A spray nozzle hangs below each of four arms of a crop-spraying drone, and this piece holds it there. Heights are from its lower end.

The nozzle is a bought unit that clamps round a 14 mm outside diameter over the lowest 14 mm. Its hose stem reaches 12 mm up inside. The upper end is bonded into a soft mount with a 14.1 mm bore, which covers everything from 124 mm to its floor at 146 mm. The mount bends by up to 15 degrees when the nozzle strikes crop or ground, so knocks are softened before they load your piece.

A 6 mm hose comes down from the arm at a slant. It must get inside below the mount and reach the stem without kinking. Liquid stays in the hose, but mist settles on everything. Keep it light. The yearly need is 2,400.

Nozzle clamp and mount both want a 14 mm round, and the hose has to run inside, so a tube is the natural form. I use 6061-T6 with a 1 mm wall, sawn to 146 mm. The 12 mm bore takes the 6 mm hose with room to bend, and the tube weighs about 16 g.

The hose enters through one milled slot, 7 mm wide and 26 mm long. The width lets the hose pass with 1 mm to spare. The length lets it come in at a slant and turn down gradually.

The slot runs from 31 to 57 mm up. That keeps it 17 mm above the nozzle's clamp, so the clamp grips a full ring, and well below the mount. It is cut through one wall only, so the opposite side stays whole.

The tube is anodised after milling, because spray mist settles on it.

The part in FreeCAD (millimetres):

```python
"""Drop rod."""

import FreeCAD as App
import Part
from FreeCAD import Vector

ROD_D, ROD_WALL, ROD_L = 14, 1, 146
ROD_SLOT_Z, ROD_SLOT = 44, (7, 26)  # the hose enters here


def tube(d, wall, length):
    outer = Part.makeCylinder(d / 2, length)
    inner = Part.makeCylinder(d / 2 - wall, length)
    return outer.cut(inner)


def slot(width, length, z, depth):
    r = width / 2
    low = z - length / 2 + r
    high = z + length / 2 - r
    a, b = Vector(0, -r, low), Vector(0, r, low)
    c, d = Vector(0, r, high), Vector(0, -r, high)
    wire = Part.Wire([
        Part.Arc(a, Vector(0, 0, low - r), b).toShape(),
        Part.LineSegment(b, c).toShape(),
        Part.Arc(c, Vector(0, 0, high + r), d).toShape(),
        Part.LineSegment(d, a).toShape(),
    ])
    return Part.Face(wire).extrude(Vector(-depth, 0, 0))


rod = tube(ROD_D, ROD_WALL, ROD_L)
rod = rod.cut(slot(ROD_SLOT[0], ROD_SLOT[1], ROD_SLOT_Z, ROD_D))

result = rod
Part.show(result)
```
